A home-made position sensor winds a cord on a pulley, and a spiral spring keeps the cord tight. This part closes the sensor's outer end and holds the spring. All positions are from the shaft's axis.

- Four M4 pillars end against it, at ±24 mm across and ±37 mm along.
- The spring's case, 46 mm in diameter, is screwed to its inner face with two M3 screws at ±19 mm across.
- The 6 mm shaft turns, and stands 8 mm beyond the inner face.
- The pulley inside is 72 mm in diameter; cover it across its width.
- The spring's torque is 0.1 N m.
- Indoors; two a year.

Loads are tiny: 0.1 N m over screws 38 mm apart is under 3 N each. So 2 mm aluminium sheet is chosen for low weight and easy cutting, and its stiffness is ample.

A width of 72 mm just covers the pulley. A length of 86 mm leaves 6 mm from the pillars' centres to the edge, and the corners are rounded to 6 mm.

The shaft passes through a 7 mm hole. With 0.5 mm all round, small errors in the pillars do not make it rub. The pillar holes are 4.5 mm and the spring's screw holes 3.4 mm. All are cut by laser with the outline, so they lie true to one another. The screws' play in this plate still lets the spring shift by 0.45 mm (0.25 mm at the pillars and 0.2 mm at its own screws), so they are tightened only once the spring is in line and the shaft turns freely.

The part in CadQuery (millimetres):

```python
"""Spring plate."""

import cadquery as cq

CLEAR = {3: 3.4, 4: 4.5, 6: 6.6, 8: 9, 10: 11, 14: 14.5, 16: 16.5}  # clearance hole for each thread
SHEET = 2
SENSOR_PLATE = (72, 86)
SENSOR_CORNER = 6
SENSOR_POSTS = (48, 74)
POT_SHAFT = 6
SPRING_SCREWS = 38

result = (
    cq.Workplane("XY")
    .box(*SENSOR_PLATE, SHEET, centered=(True, True, False))
    .edges("|Z")
    .fillet(SENSOR_CORNER)
    .faces(">Z")
    .workplane(origin=(0, 0, SHEET))
    .rarray(*SENSOR_POSTS, 2, 2)
    .hole(CLEAR[4])
    .faces(">Z")
    .workplane(origin=(0, 0, SHEET))
    .hole(POT_SHAFT + 1)
    .faces(">Z")
    .workplane(origin=(0, 0, SHEET))
    .pushPoints([(-SPRING_SCREWS / 2, 0), (SPRING_SCREWS / 2, 0)])
    .hole(CLEAR[3])
)
```
